This is the foot under a hydraulic tank that hangs beside a machine column on a shelf of steel angles. Two feet carry the tank, 200 mm apart.

The tank's floor is 2 mm mild steel sheet, 380 mm wide, and must not be pierced. Each foot runs across that width. Measured from the middle of the width, the shelf's flanges support it from 165 mm outward on both sides. The flanges are 4 mm thick and have a hole for an M6 x 12 screw at 178 mm on each side. The screws come from below, and nobody can reach between tank and shelf with a spanner.

Filled and fitted with pump, valves and accumulator, the tank weighs about 55 kg. Its weight lies off centre, so allow 320 N on one foot. The place is indoors, with oil about. We need 120 feet a year for 60 machines.

Flat bar of 30 x 10 mm, sawn to the tank's full width of 380 mm, does this job with two tapped holes. It is S235, like the tank, and is welded under the floor.

The thickness comes from the screws. An M6 x 12 passes the 4 mm flange and engages 8 mm of thread. In a 10 mm bar it ends 2 mm short of the tank's floor, so the sheet is neither pierced nor pushed up. Threads in the bar also spare the nuts that nobody could hold.

Between the flanges the bar spans 330 mm. With 320 N spread along it, the moment is 320 x 0.33 / 8 = 13 N m. The section modulus is 30 x 10² / 6 = 500 mm³, so the stress is 26 MPa even if the floor gives no help.

The holes lie 178 mm from the middle, which leaves 12 mm to each end of the bar.

CAD program (OpenSCAD, mm):

```openscad
// Tank foot.

$fn = 96;

TANK_Z = 520;
TANK_W = 380;
SHELF_Z = 510;
SHELF_HOLE_Y = 178;
SIDES = [-1, 1];

FOOT_W = 30;
FOOT_H = TANK_Z - SHELF_Z;
SCREW_D = 6;
eps = 0.1;

difference() {
    translate([-FOOT_W / 2, -TANK_W / 2, -FOOT_H])
        cube([FOOT_W, TANK_W, FOOT_H]);

    for (j = SIDES)
        translate([0, j * SHELF_HOLE_Y, -FOOT_H - eps])
            cylinder(d = SCREW_D, h = FOOT_H + 2 * eps);
}
```
